Seven loose wires, a bundle about 4 mm thick, enter a robot joint's hollow shaft and twist by up to a full turn each way. Something above the drive board must lead them onto the axis through a stock rubber grommet, made for a 10 mm hole in a 1 mm panel, and anchor them just before it with a 2.5 mm wide cable tie, so that the twist never reaches the plug. It is clamped between hexagonal posts, 5.5 mm across flats with M3 studs, at 50 mm radius and 34°, 90°, 146°, 214°, 270° and 326°; the board's plugs below should stay within reach. The yearly number is 2,000.

The grommet asks for a 1 mm panel, and the wires pull only lightly, so flat 5052 sheet will do. Laser cutting gives the whole outline with no bends.

A full disc would hide the board. The plate is an 18 mm hub with six arms, each 6.5 mm wide, a little more than the posts. The hub leaves 4 mm of metal around the 10 mm hole and supports the grommet's 14 mm flange. Inner corners have a 1.5 mm radius.

The wires are tied to the arm at 214°, 19 mm from the axis. Two round notches there narrow the arm to 4.3 mm. Each is 3.2 mm wide at the arm's edge, so the 2.5 mm tie drops in and cannot slide along the arm when the wires twist.

The part in CadQuery (millimetres):

```python
"""Shoulder cable plate."""

import math
import cadquery as cq

GROMMET_WALL = 1.5
TIE_SEAT = 3
SHEET = 1
CLEARANCE = {2: 2.4, 2.5: 2.9, 3: 3.4, 4: 4.5, 5: 5.5, 6: 6.6}

post_r, post_angles, post_m = 50, (34, 90, 146, 214, 270, 326), 3
post_flats, grommet_bore, tie_at = 5.5, 7, (19, 214)


def polar(r, angle, z=0):
    return cq.Vector(r * math.cos(math.radians(angle)), r * math.sin(math.radians(angle)), z)


def spider(hub_r, width, root):
    """A disc with an arm to each post."""
    body = cq.Workplane("XY").circle(hub_r).extrude(SHEET)
    for angle in post_angles:
        arm = (
            cq.Workplane("XY")
            .pushPoints([polar(post_r / 2, angle)])
            .slot2D(post_r + width, width, angle)
            .extrude(SHEET)
        )
        body = body.union(arm)
    return (
        body.edges("|Z")
        .filter(lambda e: abs(math.hypot(e.Center().x, e.Center().y) - hub_r) < 0.01 and abs(e.Center().y) > 0.01)
        .fillet(root)
    )


width, (tie_r, angle) = post_flats + 1, tie_at
plate = (
    spider(9, width, 1.5)
    .faces(">Z").workplane(origin=(0, 0, 0))
    .pushPoints([(0, 0)])
    .hole(grommet_bore + 2 * GROMMET_WALL)
    .pushPoints([polar(post_r, a) for a in post_angles])
    .hole(CLEARANCE[post_m])
    .pushPoints([polar(tie_r, angle) + polar(width / 2 + 0.6, angle + side) for side in (90, -90)])  # a waist keeps the cable tie in place
    .hole(TIE_SEAT + 0.4)
)

result = plate
```
